Below an exoskeleton's knee, the shank tilts in or out to suit the wearer's leg and is then clamped. Two identical cheeks, one in front and one behind, hold it. Design the cheek.

It is bolted to a 6 mm plate, whose face is the datum, by two countersunk M4 × 18 screws 14 mm apart in height. The tilt axis runs 12 mm from the datum, midway between the screws. An M6 × 20 clamp screw passes through the cheek on that axis and needs at least 7 mm of thread in the shank's hinge block. A serrated washer, 10 mm across and 0.7 mm thick, bites into each side of the cheek.

The clamped joint should hold about 40 N m, so 20 N m per cheek. Four pieces a year.

The clamp screw limits the width. With two washers and 7 mm of thread, 20 mm leaves 11.6 mm, so I make the cheek 11 mm wide and get 7.6 mm of thread.

The cheek is 18 mm deep. That puts 6 mm of metal beyond the tilt axis, so the 10 mm washer bears fully on the side. It is 26 mm high. Under 20 N m the cheek pries about the edge of its flat face, 18.5 mm from the farther screw, which then sees 20/0.0185 = 1.1 kN. An M4 carries that, with 12 mm of thread in the block.

The M4 threads run the full depth, above and below the 6.1 mm pivot hole, and clear it by about 2 mm.

I mill it from 6061-T6, soft enough for the hardened washers to bite. The pivot hole is chamfered at both ends, and the corners of the 18 × 26 mm section have a 1.5 mm radius.

CAD program (CadQuery, mm):

```python
"""Connector block: the cheek.

The plate's face, the datum, lies at x = 26, and the cheek reaches from it toward -x.
y points backward and z up; y = 0 is the middle of the width and z = 0 the height of the tilt axis.
"""

import cadquery as cq

PLATE = 6
LEAD = 0.4  # chamfer at both ends of the pivot hole
HOLLOW_END = 7
PIVOT_HOLE = 6.1
CRANK_T = 10
LINK3_X = HOLLOW_END + CRANK_T + 1
LINK4_X = LINK3_X + PLATE + 2
CHEEK_D = 18
CHEEK_W = 11
CHEEK_H = 26
CHEEK_PITCH = 14
SHANK_HINGE_X = LINK4_X - 12


block = (
    cq.Workplane("XZ", origin=(LINK4_X - CHEEK_D / 2, 0, 0))
    .box(CHEEK_D, CHEEK_H, CHEEK_W)
    .edges("|Y")
    .fillet(1.5)
    .faces("<Y")
    .workplane(origin=(SHANK_HINGE_X, 0, 0))
    .hole(PIVOT_HOLE)
    .edges("%CIRCLE")
    .edges(cq.selectors.RadiusNthSelector(-1))
    .chamfer(LEAD)
    .faces(">X")
    .workplane(origin=(0, 0, 0))
    .pushPoints([(0, s * CHEEK_PITCH / 2) for s in (-1, 1)])
    .hole(4)
)

result = block
```
